This piece tilts between the prongs of a robot's forearm, 57 mm to each side of the middle, and carries the tool head under 250 N and 51 N·m, with a 30 mm hose bundle passing through it; 300 are needed a year. From the centre of the tilt axis, a reducer is screwed on at 34 mm to the far side (60 mm spigot, eight M4 on 78 mm), a trunnion at 54 mm to the near side (44 mm spigot, four M4 on 52 mm), and the head at 66 mm ahead (84 mm spigot bore, four M5 on a 78 mm square). A shaft parallel to the tool's axis, 42 mm to the near side, runs in an eccentric sleeve 19 mm across, from 24 to 66 mm ahead, which must be rocked and locked from outside, and its bevel gear, 28 mm across, meshes at the tilt axis in grease. The shaft drives a ring gear in the head, which shares that grease; the gear's hollow hub, 54 mm across, reaches back to 60 mm ahead, and runs in a seal 62 mm across, from 63 to 68 mm ahead. With the tilt at zero, a 4 mm pin through the near prong enters the body 44 mm from the tilt axis, 35° below straight ahead.

The body hangs at the end of a long arm, so it must be light: A356. I cast it solid in sand, with the hose way as an open channel, and mill it from four sides; from below, only the grease inlet is drilled and tapped. No core is needed.

Seen from above it is a U: a front plate 17 mm thick and two cheeks round a channel 49 mm wide. The far cheek is 9.5 mm thick, enough for M4 threads right through. The near one is 29.5 mm, as it holds the gears. A 44 mm bore, 26.5 deep, makes room for the bevels and leaves a 3 mm wall toward the hoses, so the grease stays in. The near cheek clears its prong by 3 mm.

Two M4 screws, 7 mm apart, reach the sleeve from above. Turning one in and the other out rocks it, and both lock it. Their drills start on a milled flat, as the casting is curved there. The hose's bore through the front plate is 49 mm at its narrowest.

The part in CadQuery (millimetres):

```python
"""Wrist body."""

import math
import cadquery as cq

STOCK = 3  # machining allowance on castings
DRAFT = math.tan(math.radians(1.2))
LEAD_IN = 0.5  # chamfer at seats and shaft ends
PITCH = {3: 0.5, 4: 0.7, 5: 0.8, 6: 1, 8: 1.25, 10: 1.5, 12: 1.75}
POINT = math.tan(math.radians(20))  # cone of a 140 degree drill


def polar(r, angle):
    return r * math.cos(math.radians(angle)), r * math.sin(math.radians(angle))


def rounded(corners):
    """The circles (x, y, r) that round an anticlockwise polygon's corners (x, y, r); r is negative in a hollow."""
    circles = []
    for before, (x, y, r), after in zip(corners[-1:] + corners, corners, corners[1:] + corners):
        corner = cq.Vector(x, y)
        a, b = (corner - cq.Vector(*before[:2])).normalized(), (cq.Vector(*after[:2]) - corner).normalized()
        r = math.copysign(r, a.cross(b).z)
        centre = corner + cq.Vector(-a.y - b.y, a.x + b.x) * (r / (1 + a.dot(b)))
        circles.append((centre.x, centre.y, r))
    return circles


def tangents(circles, inset=0):
    """For each circle of a wrapped outline: where the outline meets it, the middle of its arc, and where it leaves."""
    ways = [math.atan2(b[1] - a[1], b[0] - a[0]) - math.asin((b[2] - a[2]) / math.dist(a[:2], b[:2])) for a, b in zip(circles, circles[1:] + circles)]
    arcs = []
    for (x, y, r), arrive, leave in zip(circles, ways[-1:] + ways, ways):
        sweep = (leave - arrive) % math.tau - (r < 0) * math.tau
        arcs.append([(x + (r - inset) * math.sin(t), y - (r - inset) * math.cos(t)) for t in (arrive, arrive + sweep / 2, leave)])
    return arcs


def outline(workplane, circles, inset=0):
    """A wire of the lines and arcs that wrap the circles."""
    arcs = tangents(circles, inset)
    wire = workplane.moveTo(*arcs[0][0])
    for (_, middle, end), following in zip(arcs, arcs[1:] + arcs):
        wire = wire.threePointArc(middle, end).lineTo(*following[0])
    return wire.close()


def turn(places, profile):
    """A turned tool at each place, from points (diameter, height)."""
    tool = cq.Workplane("XZ").polyline([(d / 2, z) for d, z in profile]).close().revolve(360, (0, 0, 0), (0, 1, 0)).val()
    return places.eachpoint(lambda place: tool.moved(place), True)


def seat(places, d, depth, lead=LEAD_IN):
    """A round machined recess below a face."""
    return turn(places, [(0, 0), (d + 2 * lead, 0), (d, -lead), (d, -depth), (0, -depth)])


def tapped(places, m, depth):
    """Blind threaded holes, with the drill's core below the thread."""
    drill, drilled = m - PITCH[m], depth + 3 * PITCH[m]
    return turn(places, [(0, 0), (m, 0), (m, -depth), (drill, -depth), (drill, -drilled), (0, -drilled - drill / 2 * POINT)])


SLIP_PLAY = 0.08
J4_BORE = 50
PITCH_PIN, PITCH_PIN_AT = 4, [polar(44, -35)]  # with the tilt at zero, a pin goes through the near prong into the wrist body
FAR_CHEEK, NEAR_CHEEK, CHANNEL = 34, 54, 24.5
SHAFT_OFFSET = 0.8 * (92 + 13) / 2
WRIST_FACE, WRIST_PLATE_BACK, HEAD_SIZE, HEAD_CORNER = 66, 50, 102, 24
CHEEK_RADIUS = 44
WRIST_SPIGOT = 84, 2
ECCENTRICITY, PINION_BEARINGS = 0.2, (24, 29)  # the sleeve's bore lies so far below its outside; places of the two ball bearings
ROCKING_AT, ROCKING_OVER = (44, -SHAFT_OFFSET, 17), 26.5
ROCKING_SPOT = (8, 6)  # a level start for their drills: width, height cleared


def wrist_casting():
    half, front = HEAD_SIZE / 2, WRIST_FACE + WRIST_SPIGOT[1] + 2
    plan = rounded([(-50, -NEAR_CHEEK - STOCK, 3), (front + 1, -NEAR_CHEEK - STOCK, 3), (front + 1, half + 1, 3), (WRIST_PLATE_BACK - 2, half + 1, 3), (WRIST_PLATE_BACK - 2, FAR_CHEEK + STOCK, 3), (-50, FAR_CHEEK + STOCK, 3),
                    (-50, CHANNEL, 3), (WRIST_PLATE_BACK - 1, CHANNEL, 8), (WRIST_PLATE_BACK - 1, -CHANNEL, 8), (-50, -CHANNEL, 3)])
    levels = [-half - 2, 0, half + 2]
    wires = [outline(cq.Workplane("XY", origin=(0, 0, z)), plan, abs(z) * DRAFT).val() for z in levels]
    drafted = cq.Workplane(obj=cq.Solid.makeLoft(wires, True))

    side = rounded([(-CHEEK_RADIUS, -CHEEK_RADIUS, 43), (38, -CHEEK_RADIUS, 20), (54, -half, 10), (80, -half, 3), (80, half, 3), (54, half, 10), (38, CHEEK_RADIUS, 20), (-CHEEK_RADIUS, CHEEK_RADIUS, 43)])
    side_body = outline(cq.Workplane("XZ", origin=(0, 60, 0)), side).extrude(120)

    low, high = -NEAR_CHEEK - STOCK - 1, half + 2
    head_body = (
        cq.Workplane("YZ", origin=(-60, (low + high) / 2, 0))
        .rect(high - low, HEAD_SIZE + 1)
        .extrude(140)
        .edges("|X")
        .fillet(HEAD_CORNER + 3)
    )
    return drafted.intersect(side_body).intersect(head_body)


def make_wrist_body():
    near = cq.Workplane("XZ", origin=(0, -NEAR_CHEEK, 0))
    far = cq.Workplane("ZX", origin=(0, FAR_CHEEK, 0))
    face = cq.Workplane("YZ", origin=(WRIST_FACE, 0, 0))
    front = WRIST_FACE + WRIST_SPIGOT[1]
    spigot_face = cq.Workplane("YZ", origin=(front, 0, 0))

    # machined faces and the spigot
    wrist = (
        wrist_casting()
        .cut(near.rect(200, 200).extrude(20))
        .cut(cq.Workplane("YZ", origin=(WRIST_FACE, 0, 0)).rect(200, 200).extrude(20))
        .union(cq.Workplane("YZ", origin=(WRIST_FACE, 0, 0)).circle((WRIST_SPIGOT[0] - SLIP_PLAY) / 2).extrude(WRIST_SPIGOT[1]))
        .cut(cq.Workplane("ZX", origin=(WRIST_PLATE_BACK - 60, FAR_CHEEK, 0)).rect(120, 120).extrude(60 - FAR_CHEEK))
    )

    # seats in the cheeks, and the stepped bore through the head
    wrist = (
        wrist.cut(seat(near, 44, 26.5))
        .cut(seat(far, 60, 2.5))
        .cut(seat(spigot_face, 62, 5))
        .cut(cq.Workplane("YZ", origin=(WRIST_FACE - 3, 0, 0)).circle(55 / 2).extrude(-4))
        .cut(cq.Workplane("YZ", origin=(WRIST_FACE - 7, 0, 0)).circle((J4_BORE - 1) / 2).extrude(-17))
    )

    # the pinion's sleeve
    pinion_seat = cq.Workplane("YZ", origin=(front, -SHAFT_OFFSET, ECCENTRICITY))
    pinion_way = cq.Workplane("YZ", origin=(PINION_BEARINGS[0], -SHAFT_OFFSET, ECCENTRICITY))
    wrist = wrist.cut(seat(pinion_seat, 19, front - PINION_BEARINGS[0], 0.3)).cut(pinion_way.circle(13.5 / 2).extrude(-5))

    # threads in the cheeks and the head
    wrist = (
        wrist.cut(tapped(near.polarArray(52 / 2, 45, 360, 4), 4, 10))
        .cut(far.polarArray(78 / 2, 22.5, 360, 8).circle(4 / 2).extrude(-(FAR_CHEEK - CHANNEL + 1)))
        .cut(tapped(face.rarray(78, 78, 2, 2), 5, 12))
    )

    # rocking screws
    x, y, z = ROCKING_AT
    wrist = (
        wrist.cut(cq.Workplane("XY", origin=(x, y, z + ROCKING_OVER)).slot2D(7 + ROCKING_SPOT[0], ROCKING_SPOT[0], 90).extrude(ROCKING_SPOT[1]))
        .cut(cq.Workplane("XY", origin=ROCKING_AT).pushPoints([(0, -3.5), (0, 3.5)]).circle(5 / 2).extrude(ROCKING_OVER))
        .cut(cq.Workplane("XY", origin=ROCKING_AT).pushPoints([(0, -3.5), (0, 3.5)]).circle(4 / 2).extrude(-9.5))
    )

    # a grease way and the thread of its plug, from 1 mm outside the cheek
    inlet = (0, -SHAFT_OFFSET, -CHEEK_RADIUS - 1)
    wrist = wrist.cut(cq.Workplane("XY", origin=inlet).circle(4 / 2).extrude(24 + 1)).cut(tapped(cq.Workplane("YX", origin=inlet), 6, 8 + 1))

    # from the bevel pair to the ring gear
    wrist = wrist.cut(cq.Workplane("YZ", origin=(front, 0, 0)).pushPoints([polar(37, 205)]).circle(5 / 2).extrude(-56))

    pin_hole = [(0, 0), (PITCH_PIN, 0), (PITCH_PIN, -6), (0, -6 - PITCH_PIN / 2 * POINT)]
    return wrist.cut(turn(cq.Workplane("XZ", origin=(0, -NEAR_CHEEK, 0)).pushPoints(PITCH_PIN_AT), pin_hole))


result = make_wrist_body()
```
